In a micro servo, this reduction gear idles on the angle sensor's shaft, which itself turns slowly with the output. Heights in mm from the shaft's shoulder.
- Shaft: steel, Ø1.4; shoulder Ø1.9 at height 0 carries the gear.
- Input: PA6 pinion, 10 teeth, module 0.25, shift +0.65, tip Ø3.26, heights −0.4 to 1.5. Ratio 3.8 : 1.
- Output: glass-filled nylon wheel, 30 teeth, module 0.3, tip Ø9.58, heights 1.5 to 3.2. Ratio 3.33 : 1.
- Both mates share one axis, 6.0 from this one. Pressure angle 20°.
- The output gear's underside is at height 3.6; leave 0.2 of end play.
- Chamber: 10.2 wide, centred on the shaft.
- 14 mN m stalled at 4.8 V, 18 at 6 V; about 870 rpm, both ways, greased.
- 200,000 pieces yearly.

The shaft decides most of this gear. It is 1.4 mm thick, so a 1.44 mm bore leaves 0.43 mm of wall under the roots of the 9-tooth pinion. That pinion has a shift of +0.7 and is 3.62 mm over the tips.

Acetal slides well on greased steel and differs from both of its nylon mates. It is moulded in one piece, with the 38-tooth wheel below and the pinion above.

The bore's lower mouth has a chamfer of only 0.1 mm. Its edge is then 1.64 mm across, which leaves a narrow ring to sit on the 1.9 mm shoulder. A 0.3 mm chamfer would open to 2.04 mm and leave nothing to rest on.

The wheel is 1.1 mm thick and the whole gear 3.4 mm high, which gives the 0.2 mm of end play. Gate scars sit in three shallow wells underneath.

CAD program (CadQuery, mm):

```python
"""Second gear. Its bore has a small mouth, which leaves a face for the sensor shaft's shoulder."""

import cadquery as cq
from math import acos, cos, pi, radians, sin, tan

GEAR_SEAM = 16
SMALL_CHAMFER = 0.2
PRESSURE_ANGLE, TIP_CLEARANCE = 20, 0.2  # the clearance in modules


class Stage:
    def __init__(self, module, pinion, wheel, centres, face, shift, pinion_d, wheel_d, backlash, clearance=TIP_CLEARANCE):
        self.module, self.pinion, self.wheel = module, pinion, wheel
        self.centres, self.face, self.shift = centres, face, shift
        self.pinion_d, self.wheel_d = pinion_d, wheel_d
        self.backlash, self.clearance = backlash, clearance


STAGE_1 = Stage(0.2, 9, 47, 5.6, 0.8, 0.6, 2.4, 9.62, 0.06, clearance=0.35)  # with room for its two PA6 gears to swell in damp air
STAGE_2 = Stage(0.25, 10, 38, 6, 1.1, 0.65, 3.26, 9.72, 0.03)
STAGE_3 = Stage(0.3, 9, 30, STAGE_2.centres, 1.7, 0.7, 3.62, 9.58, 0.02)
BORE_CHAMFER = 0.1
GATES, GATE_CIRCLE_D, GATE_WELL_D, GATE_WELL_DEPTH = 3, 6.7, 1.0, 0.15  # wells that keep the gate scars below a wheel's underside
RUNNING_PLAY = 0.04
END_PLAY, WHEEL_GAP = 0.2, 0.4
FIRST_Z = GEAR_SEAM + END_PLAY
SECOND_Z = FIRST_Z + STAGE_1.face + WHEEL_GAP
THIRD_Z = SECOND_Z + STAGE_2.face + WHEEL_GAP
OUTPUT_Z = THIRD_Z + STAGE_3.face + WHEEL_GAP
POT_SHAFT_D = 1.4


def involute(angle):
    return tan(angle) - angle


def base_radius(stage, teeth):
    return stage.module * teeth / 2 * cos(radians(PRESSURE_ANGLE))


def root_radius(stage, mate_d):
    return stage.centres - mate_d / 2 - stage.clearance * stage.module


def pinion_spread(stage):
    """Half the angle that a pinion's tooth covers on its base circle."""
    angle = radians(PRESSURE_ANGLE)
    return (pi / 2 + 2 * stage.shift * tan(angle)) / stage.pinion + involute(angle)


def wheel_spread(stage):
    """The same for the wheel: what the pinion's teeth and the backlash leave at the working centres."""
    teeth = stage.pinion + stage.wheel
    working = acos(base_radius(stage, teeth) / stage.centres)
    return (pi + teeth * (involute(working) - stage.backlash / (2 * stage.centres)) - stage.pinion * pinion_spread(stage)) / stage.wheel


def gear_outline(teeth, base_r, spread, tip_r, root_r):
    """Involute teeth; each root is one arc, tangent to both flanks. One tooth points along +X."""
    step = 2 * pi / teeth

    def roll(r):
        return acos(min(base_r / r, 1))

    def half(r):
        return spread - involute(roll(r))

    def bottom(r):
        """How deep the arc reaches that leaves the flanks at radius r."""
        gap = step / 2 - half(r)
        return r * (cos(gap) - sin(gap) * tan(pi / 4 - (gap + roll(r)) / 2))

    def at(r, a):
        return (r * cos(a), r * sin(a))

    foot_r, above = root_r, tip_r
    while above - foot_r > 1e-7:
        middle = (foot_r + above) / 2
        foot_r, above = (middle, above) if bottom(middle) < root_r else (foot_r, middle)
    flank = [foot_r + (tip_r - foot_r) * (k / 6) ** 1.5 for k in range(7)]
    gear = cq.Workplane("XY").moveTo(*at(foot_r, -half(foot_r)))
    for k in range(teeth):
        a = k * step
        gear = (
            gear.spline([at(r, a - half(r)) for r in flank[1:]], includeCurrent=True)
            .threePointArc(at(tip_r, a), at(tip_r, a + half(tip_r)))
            .spline([at(r, a + half(r)) for r in flank[-2::-1]], includeCurrent=True)
            .threePointArc(at(root_r, a + step / 2), at(foot_r, a + step - half(foot_r)))
        )
    return gear.close()


def pinion_outline(stage):
    return gear_outline(stage.pinion, base_radius(stage, stage.pinion), pinion_spread(stage), stage.pinion_d / 2, root_radius(stage, stage.wheel_d))


def wheel_outline(stage):
    return gear_outline(stage.wheel, base_radius(stage, stage.wheel), wheel_spread(stage), stage.wheel_d / 2, root_radius(stage, stage.pinion_d))


def gate_wells():
    """The dimples in a wheel's underside in which its gates tear off."""
    well = cq.Solid.makeCone(GATE_WELL_D / 2, GATE_WELL_D / 2 - GATE_WELL_DEPTH, GATE_WELL_DEPTH)
    return cq.Workplane("XY").polarArray(GATE_CIRCLE_D / 2, 0, 360, GATES).eachpoint(lambda loc: well.moved(loc))


def end_chamfer(r, z, size):
    """The ring that chamfers the top end, at z, of teeth that reach radius r."""
    return (
        cq.Workplane("XZ")
        .polyline([(r - 2 * size, z + size), (r + size, z - 2 * size), (r + size, z + size)])
        .close()
        .revolve(360, (0, 0, 0), (0, 1, 0))
    )


driven = STAGE_2
driving = STAGE_3
height = OUTPUT_Z - END_PLAY - SECOND_Z
shaft_d = POT_SHAFT_D
mouth = BORE_CHAMFER

face, bore = driven.face, shaft_d + RUNNING_PLAY
pinion = pinion_outline(driving).extrude(height - face).translate((0, 0, face))
result = (
    wheel_outline(driven)
    .extrude(face)
    .cut(gate_wells())
    .union(pinion)
    .cut(end_chamfer(driving.pinion_d / 2, height, SMALL_CHAMFER))
    .cut(cq.Workplane("XY").circle(bore / 2).extrude(height))
    .cut(cq.Workplane(obj=cq.Solid.makeCone(bore / 2 + mouth, bore / 2, mouth)))
)
```
